If the homing of a dispensing robot's vertical axis fails, the slide runs up against this stop. A rubber buffer on the slide, with a tip 12.6 mm across, arrives on the guide rail's centre line, 20.5 mm above the rail's seat, and must be met 3 mm beyond the rail's end. The seat is 15 mm wide and carries on past the rail, with two M4 threads, 10 mm deep, at 8 and 18 mm from the rail's end. A front cover lies 42 mm above the seat. The motor can keep pushing with about 150 N. One goes in each of 300 machines a year.

The buffer's tip reaches from 14.2 to 26.8 mm above the seat, so a plain block 28 mm high and 13 mm wide backs nearly all of it. It stays within the seat's width and 14 mm below the cover.

The push wants to tip the block over its far edge: 150 N x 20.5 mm is 3.1 N m. With the block 20 mm long and its screws 5 and 15 mm from the struck face, the nearer screw takes about 185 N, little for an M4. Both screws go right through from the top, and M4 x 35 leaves 7 mm in the thread.

It is milled from 6061-T6. A bent bracket would be lighter, but it would flex and move the stopping point. There are no threads or fits in it, so it is tumbled as it comes off the mill.

The part in CadQuery (millimetres):

```python
"""Z stop. Takes the slider's upper buffer. The origin lies under the face that it meets."""

import cadquery as cq

Z_STOP, Z_STOP_SCREWS = (20, 13, 28), (5, 15)  # Z meets its bottom cap, and this block above the rail, 1.5 past the stroke
CLEAR = {3: 3.4, 4: 4.5, 5: 5.5, 8: 9}

length, width, height = Z_STOP
stop = (
    cq.Workplane("XY")
    .box(length, width, height, centered=(False, True, False))
    .edges("|Z")
    .fillet(1)
)
holes = (
    cq.Workplane("XY")
    .pushPoints([(x, 0) for x in Z_STOP_SCREWS])
    .circle(CLEAR[4] / 2)
    .extrude(height)
)

result = stop.cut(holes)
```
